Each front corner of a driverless truck is steadied by a sprung castor. This part holds the castor under the chassis.

Heights are from the floor, x from the truck's centre plane.

- The castor's top plate, 150 × 96 mm and 8 thick, lies at 190, under a 10 mm pack of shims. It is centred at x 335 and has four 11 mm holes, 124 apart across the truck and 70 along it.
- Above is a 15 mm steel shelf, underside at 346.
- Outboard is a 6 mm steel side frame, inner face at x 467.5.
- Inboard, a gear turns just under the shelf and reaches x 209. Keep clear of it.
- Worst load: 4.9 kN upward, with the castor on its stop.
- The castor must come off from below, to change shims.
- 400 a year.

The castor needs a level face 200 mm up, and there is steel to weld to above and outboard. One strip of 10 mm S355, 150 wide, reaches both: it drops from the shelf, turns through a bend and runs level to the side frame. The bend saves a corner weld just where the load turns upward. Its inside radius is 20 mm, twice the thickness.

Between the upright and the frame the strip spans about 247 mm. With 4.9 kN at the castor's centre the moment is 0.30 kN m. On a section of 150 × 10 that makes 120 MPa, a third of the yield.

The upright's inner face stands at x 215, which leaves 6 mm to the gear.

Four M10 threads are tapped straight through the plate after welding. The screws come from below, so nobody has to reach a nut above the seat when shims are changed.

CAD program (CadQuery, mm):

```python
"""Castor seat."""

import cadquery as cq

HALF = 950 / 2
PANEL_T = 1.5
FRAME_T = 6
FRAME_OUT = HALF - PANEL_T
FRAME_IN = FRAME_OUT - FRAME_T
SHELF_Z = 346
CASTOR = (335, 215)
CASTOR_H = 190
CASTOR_HOLES = [(x, y) for x in (-62, 62) for y in (-35, 35)]
CASTOR_SHIM_T = 2
CASTOR_SHIMS = 5
SEAT_T, SEAT_W, SEAT_X, SEAT_Z = 10, 150, 215, CASTOR_H + CASTOR_SHIMS * CASTOR_SHIM_T


def make_castor_seat():
    inside = 2 * SEAT_T
    outside = inside + SEAT_T
    seat = (
        cq.Workplane("XZ")
        .moveTo(SEAT_X, SHELF_Z)
        .lineTo(SEAT_X, SEAT_Z + outside)
        .tangentArcPoint((outside, -outside))
        .lineTo(FRAME_IN, SEAT_Z)
        .lineTo(FRAME_IN, SEAT_Z + SEAT_T)
        .lineTo(SEAT_X + outside, SEAT_Z + SEAT_T)
        .tangentArcPoint((-inside, inside))
        .lineTo(SEAT_X + SEAT_T, SHELF_Z)
        .close()
        .extrude(SEAT_W / 2, both=True)
    )
    holes = (
        cq.Workplane("XY", origin=(CASTOR[0], 0, SEAT_Z))
        .pushPoints(CASTOR_HOLES)
        .circle(10 / 2)
        .extrude(SEAT_T)
    )
    return seat.cut(holes)


result = make_castor_seat()
```
